- Carries a push-to-reset breaker in the face of a rack power strip and fills 20 mm of a row of butted plates.
- Datum: face plane, centre of the plate.
- Channel: opening 37.4 mm high. Behind its lips a groove 41.2 mm high runs from 1.3 to 3.7 mm back, and ribs leave 37.4 mm free behind that. The plate slides in from the end.
- Breaker: M10 neck with a flat 4.5 mm from its axis, on the right. The neck is 5 mm long and a nut 18.4 mm across and 3 mm thick clamps it from the front. The case behind is 14 mm wide and 28 mm high.
- The breaker must not turn when its nut is tightened.
- A hand may push with 100 N in the middle.
- Flame-retardant, 0 to 40 °C. Yearly need: 20,000.

The neck leaves 2 mm for the panel once the nut is on, so the plate is 2 mm thick. That alone is too weak. Over the 37.4 mm opening, 100 N gives 935 Nmm, and the 10.3 mm left beside the hole would see about 136 MPa, far above what the plastic bears.

Two upright ribs, 1.2 mm thick and 8 mm deep, bring this down to about 19 MPa. They stand near the side edges, 1.2 mm clear of the breaker's case.

The hole is 10.2 mm with a flat at 4.6 mm, which stops the breaker turning. The tongues are 2 mm thick and 40.6 mm high, with 0.2 mm of play in front and behind in the grooves. A 0.3 mm chamfer gives them a lead-in and softens the seam to the next plate. The plate is moulded in PC-ABS V0.

The part in OpenSCAD (millimetres):

```openscad
// Breaker plate.

$fn = 96;

DRAFT = 0.5;
// a side, for pieces that slide and pieces that are seated
PLAY = 0.2;
FIT = 0.1;
OPENING = 37.4; // between the lips
BREAKER_W = 20;
PLATE_H = OPENING - 2 * PLAY;
SEAM = 0.3;
PLATE_T = 2;
TONGUE_H = 40.6;
TONGUE_FRONT = -1.5;
TONGUE_BACK = -3.5;
JOGGLE = 1.6;
// the ribs' thickness, and their depth behind the plate
PLATE_RIB = 1.2;
PLATE_RIB_DEPTH = 8;
NECK_D = 10;
NECK_FLAT = 4.5;

EPS = 0.01;

function both_halves(half) =
    concat(half, [for (i = [len(half) - 1:-1:0]) [-half[i][0], half[i][1]]]);

// The tongues seen end on, with the web that joins them: they run behind the lips.
module tongue_section() {
    tip = TONGUE_H / 2;
    knee = PLATE_H / 2 - JOGGLE;
    polygon(both_halves([
        [knee, -PLATE_T],
        [knee + JOGGLE / 2, TONGUE_BACK],
        [tip, TONGUE_BACK],
        [tip, TONGUE_FRONT],
    ]));
}

// Cutter that chamfers the two end edges at height z.
module seams(width, z) {
    side = SEAM * sqrt(2);
    for (x = [-width / 2, width / 2])
        translate([x, 0, z])
            rotate([0, 45, 0])
                cube([side, TONGUE_H + 2, side], center = true);
}

module rib() {
    length = PLATE_H - PLAY;
    depth = PLATE_RIB_DEPTH + EPS;
    narrowing = 2 * depth * tan(DRAFT);
    translate([0, 0, EPS - PLATE_T])
        rotate([180, 0, 0])
            linear_extrude(
                height = depth,
                scale = [1 - narrowing / PLATE_RIB, 1 - narrowing / length]
            )
                square([PLATE_RIB, length], center = true);
}

// The plates butt on each other; their tongues have a lead-in for the grooves.
module face_plate(width) {
    difference() {
        rotate([90, 0, 90])
            linear_extrude(height = width, center = true)
                tongue_section();
        seams(width, TONGUE_FRONT);
        seams(width, TONGUE_BACK);
    }

    // the plate itself fills the opening
    difference() {
        translate([-width / 2, -PLATE_H / 2, -PLATE_T])
            cube([width, PLATE_H, PLATE_T]);
        seams(width, 0);
    }

    // a rib behind each edge
    for (side = [-1, 1])
        translate([side * (width / 2 - PLATE_RIB), 0, 0])
            rib();
}

// the flat keeps the breaker from turning
module neck() {
    neck_r = NECK_D / 2 + FIT;
    flat = NECK_FLAT + FIT;
    translate([0, 0, -PLATE_T - EPS])
        linear_extrude(height = PLATE_T + 2 * EPS)
            difference() {
                circle(r = neck_r);
                translate([flat, -neck_r])
                    square(2 * neck_r);
            }
}

difference() {
    face_plate(BREAKER_W);
    neck();
}
```
